- Holds up the thin sheet top of a benchtop robot's base, so that it does not sag under a hand.
- Stands on a flat frame plate. The underside of the sheet lies 22.5 mm above that plate.
- An M6 screw comes up through the plate on the post's axis and reaches 10.5 mm above it.
- Load: 100 N straight down, now and then.
- Nothing else stands within 15 mm of the axis.
- Indoors, dry. 2,000 a year.

The only size that matters is the height, 22.5 mm, because a long post would lift the sheet and a short one would leave it hanging. A piece of 16 mm 6061 bar, faced to length on the lathe, gives that.

The thread is M6, 13 mm deep, so the screw's 10.5 mm does not reach its end. It opens at the bottom only, and the top stays a full flat face under the sheet. At 100 N on the roughly 150 mm² of the threaded end the stress is 0.7 MPa, so the diameter is there for a steady foot and for wall round the thread. Both ends have a 0.5 mm chamfer, which keeps burrs off the seat and off the painted sheet.

CAD program (OpenSCAD, mm):

```openscad
// Deck post.

$fn = 96;

PITCH = [[3, 0.5], [4, 0.7], [5, 0.8], [6, 1.0], [8, 1.25]];  // ISO metric coarse
SHEET = 1.5;
BASE_H = 135;
FOOT_H = 12;
DECK = FOOT_H + BASE_H;
DECK_POST_D = 16;
DECK_POST_THREAD = [6, 13];
MINI_15_TOP = 16;
SEAT_Z = 10;  // height of the guide rails' seats above the frame plate
SADDLE_Z = SEAT_Z + MINI_15_TOP;
BED_Z = DECK + 2 - SADDLE_Z;
DECK_POST_H = DECK - SHEET - BED_Z;
CHAMFER = 0.5;
eps = 0.01;

// A hole from z = 0 up into the part.
module drill(d, depth) {
    translate([0, 0, -eps])
        cylinder(d = d, h = depth + eps);
}

// Threads at their major diameter; a blind one is drilled three pitches deeper.
module tap(m, depth, blind = false) {
    pitch = lookup(m, PITCH);
    drill(m, depth);
    if (blind)
        drill(m - pitch, depth + 3 * pitch);
}

module chamfered_cylinder(d, h, c) {
    r = d / 2;
    rotate_extrude()
        polygon([
            [0, 0], [r - c, 0], [r, c],
            [r, h - c], [r - c, h], [0, h]
        ]);
}

difference() {
    chamfered_cylinder(DECK_POST_D, DECK_POST_H, CHAMFER);
    tap(DECK_POST_THREAD[0], DECK_POST_THREAD[1], blind = true);
}
```
